- Bearing for the undriven side of an underwater camera platform.
- Datum: the outer face of a plastic upright, 20 mm thick, with a 36.2 mm hole on the tilt axis. The upright's edge is 45 mm from that axis.
- Four M5 x 30 screws come through the upright from the inner face, on a 52 mm circle.
- A stainless axle of 11.95 mm runs through; its 18 mm head stays outside.
- Load: half of a 4 kg camera head at 2 g, 39 N. The platform swings through 180° at 30°/s.
- Works wet, with no grease and with silt about.
- 12 a year.

Slow swings under 39 N in sea water suit a plain plastic bush better than ball bearings, which would need a seal. Acetal runs on stainless steel without grease and takes up little water.

The bore is 12.1 mm, 0.15 mm over the axle, which leaves room for slight misalignment of the two uprights. It runs the whole 29 mm length, so the pressure is only 39 / (12 x 29) = 0.11 MPa.

A 36 mm nose centres the bush in the upright. It is 19 mm long and ends 1 mm inside the inner face. The flange outside is 66 mm in diameter and 10 mm thick. Its four threads go right through, and a 30 mm screw through the 20 mm upright uses their full depth. The bush is turned from bar and reamed.

CAD program (CadQuery, mm):

```python
"""Tilt bush."""

import cadquery as cq

EDGE = 0.5  # broken edges and lead-ins
MOTOR_D = 70
RADIAL_TURNS = (45, 135, 225, 315)
SHAFT_D = 12
NOSE_D = 36
NOSE_L = 19
HEAD_PCD = 52
BUSH_T = 10
LEAD = 1

part = (
    cq.Workplane("XY")
    .circle((MOTOR_D - 4) / 2)
    .extrude(-BUSH_T)
    .faces("<Z")
    .edges()
    .chamfer(LEAD)
)

nose = (
    cq.Workplane("XY")
    .circle(NOSE_D / 2)
    .extrude(NOSE_L)
    .faces(">Z")
    .edges()
    .chamfer(LEAD)
)

part = (
    part.union(nose)
    .faces(">Z")
    .workplane()
    .hole(SHAFT_D + 0.1)
    .faces("<Z")
    .edges(cq.selectors.RadiusNthSelector(0))
    .chamfer(EDGE)
)

screw_holes = (
    cq.Workplane("XY")
    .polarArray(HEAD_PCD / 2, RADIAL_TURNS[0], 360, len(RADIAL_TURNS))
    .circle(5 / 2)
    .extrude(-BUSH_T)
)

result = part.cut(screw_holes)
```
